- Carries one row of eight arc magnets on a servo motor's shaft and closes their magnetic circuit.
- Magnets: 25.4 mm long, inner radius 15.3 mm, 39 degrees wide, edges 1.6 mm thick; they are bonded on and must be evenly spaced.
- Shaft seat: 20.01 mm, plain, without a key. The core is pushed on from one end.
- Two cores sit end to end and share a peak torque of 7.91 N m, so about 4 N m each, reversing.
- 5000 rpm; about 100 °C.
- 20,000 a year.

The magnets' flux returns through this part, so it has to be iron, and eight equal spacers on a short cylinder are a natural pressed shape. I press and sinter it in steel, 25.4 long like the magnets.

The outside is 30.6 across, to match their inner radius. Between neighbours 6 degrees stay free, about 1.6 mm. A rib 1.5 wide fills that and spaces the magnets without a jig. It stands only 0.7 high, below the 1.6 mm edges.

Sintering alone wouldn't hold a press fit, so the bore is turned to 19.97, which is 0.04 under the shaft. That gives roughly 75 N/mm² of pressure; with a friction of 0.12 over the seat it holds some 140 N m against the 4 needed, so no key is missed. A 0.5 chamfer at one end starts the core on the shaft.

CAD program (CadQuery, mm):

```python
"""Rotor core."""

import cadquery as cq

LEAD_IN = 0.5
PRESS = 0.03
CORE_SEAT_D = 20
ROW_L = 25.4
POLES = 8
CORE_D, CORE_RIB_W, CORE_RIB_H = 30.6, 1.5, 0.7


def rotor_core_section():
    rib = cq.Sketch().rect(2 * CORE_RIB_H, CORE_RIB_W).vertices().fillet(0.3).reset()
    return (
        cq.Sketch()
        .circle(CORE_D / 2)
        .parray(CORE_D / 2, 180 / POLES, 360, POLES)
        .each(lambda loc: rib.moved(loc))
        .reset()
        .clean()
    )


core = (
    cq.Workplane("XY")
    .placeSketch(rotor_core_section())
    .extrude(ROW_L)
    .faces(">Z")
    .workplane(origin=(0, 0, ROW_L))
    .cskHole(CORE_SEAT_D - PRESS, CORE_SEAT_D - PRESS + 2 * LEAD_IN, 90)
)

result = core
```
